Three half-round plates hang in a pump's outlet tube to catch oil vapour. One piece carries them, and a fitter pulls the whole set out by it for cleaning.

- Datum: the outlet flange's seal face, with distances into the tube positive.
- The carrier disc that holds the set lies from 0.2 to 2.7 mm and has a 3.2 mm centre hole.
- The plates are 1.5 mm thick, start at 35, 70 and 105 mm, and have 3.2 mm holes on the tube's axis.
- The tube has a 21 mm bore and is straight for 148 mm.
- With the backing pipe off, the fitter needs something to grip outside the seal face. With the pipe on, there is room for it in a 25 mm bore, straight for 22 mm from the seal face.
- Pull: up to 100 N. Hot silicone oil vapour and cleaning solvent.
- 200 a year.

One straight rod can hold the plates, hang them from the disc and serve as the handle. It is 3 mm stainless bar, sawn to 122 mm. 304L stands the oil and the solvent, and it welds to disc and plates without any thread that could trap gas.

The length follows from the stations. The rod begins 12 mm outside the seal face, enough for pliers, and ends at 110 mm. The last plate's far side is at 106.5, so 3.5 mm remains beyond it for the weld. The end also stays well inside the straight part of the tube.

A thin rod takes little of the 21 mm bore: 7 mm² out of 346. A 100 N pull gives 100/7.07 = 14 MPa, so strength does not call for more. The 3.2 mm holes leave 0.1 mm all round for sliding the pieces on.

The part in OpenSCAD (millimetres):

```openscad
// Baffle rod. z = 0 is its outer end, 12 mm outside the seal face; z runs into the tube.

$fn = 96;

BAFFLE_ROD = 3;
BAFFLE_GRIP = 12;
BAFFLE_PITCH = 35;
BAFFLES = 3;
BAFFLE_L = BAFFLE_GRIP + BAFFLES * BAFFLE_PITCH + 5;

cylinder(d = BAFFLE_ROD, h = BAFFLE_L);
```
